- Window for a lamp that shines down from a toy quadcopter's arm, so that the pilot can tell nose from tail.
- Heights in mm from the floor, all on one upright axis.
- Arm: a round hole, 5.12 across, from the arm's underside at z = 29 up to a flat collar at z = 31.5. The collar is 7.2 across.
- Lamp: a 3 mm LED, the same on all four arms, dome down. Its flange is 3.8 across and 1 thick, and the dome ends 4.16 below the flange.
- A post above, at z = 33.7, keeps the lamp from rising.
- It must stay in place through hard landings and not crack if it touches something.
- Fitted by hand from above; 200,000 a year.

Transparent and hard to crack means polycarbonate, injection moulded.

The four lamps are alike, so behind four clear lenses they wouldn't tell nose from tail. The lens therefore comes in two colours from one mould: clear for the two front arms and transparent red for the two rear ones, 100,000 a year of each. A tint only holds light back, so the lamps must be white; that is asked of the designer who chooses them. Red lets through only a small part of white light, so the rear lamps look dimmer. Both colours fit every arm, so whoever fits them must put clear at the nose and red at the tail.

The lens is a cap that drops in from above. Its body is 5.2 mm across, 0.08 mm over the hole, so it presses in and stays. A 6.6 mm flange rests on the collar and stops it falling through. The tip comes out 1.9 mm below the arm, where it can be seen from the side, and is well rounded.

The bore is 3.1 mm for the 3 mm lamp, which is glued in. It is 4.4 mm deep, so the dome has about 0.2 mm to spare while the lamp's flange sits on the lens. That puts the lamp's back at z = 33.55 mm, 0.15 mm under the post. Wall and flange are both 1.05 mm, which helps the part to fill evenly and stay clear.

The model, in CadQuery:

```python
"""Lens. A cap that the lamp is glued into, clear for the front arms and transparent red for the rear ones"""

import cadquery as cq

LEAD_IN = 0.3
LED_D = 3
LENS_D, LENS_FLANGE_D, LENS_SEAT, LENS_TIP, LENS_WALL = 5.2, 6.6, 31.5, 27.1, 1.05


def turned(profile):
    """A solid of revolution about z, from corners (radius, z)."""
    return cq.Workplane("XZ").polyline(profile).close().revolve(360, (0, 0, 0), (0, 1, 0))


def bore(d, mouth, end):
    """A straight hole with a lead-in at its mouth."""
    return turned([(0, mouth), (d / 2 + LEAD_IN * 0.7, mouth), (d / 2, mouth - LEAD_IN), (d / 2, end), (0, end)])


top = LENS_SEAT + LENS_WALL
lens = turned([(0, LENS_TIP), (LENS_D / 2, LENS_TIP), (LENS_D / 2, LENS_SEAT), (LENS_FLANGE_D / 2, LENS_SEAT), (LENS_FLANGE_D / 2, top), (0, top)])
lens = lens.faces("<Z").edges().fillet(1.8)
lens = lens.cut(bore(LED_D + 0.1, top, LENS_TIP + LENS_WALL).faces("<Z").edges().fillet(0.75))

result = lens
```
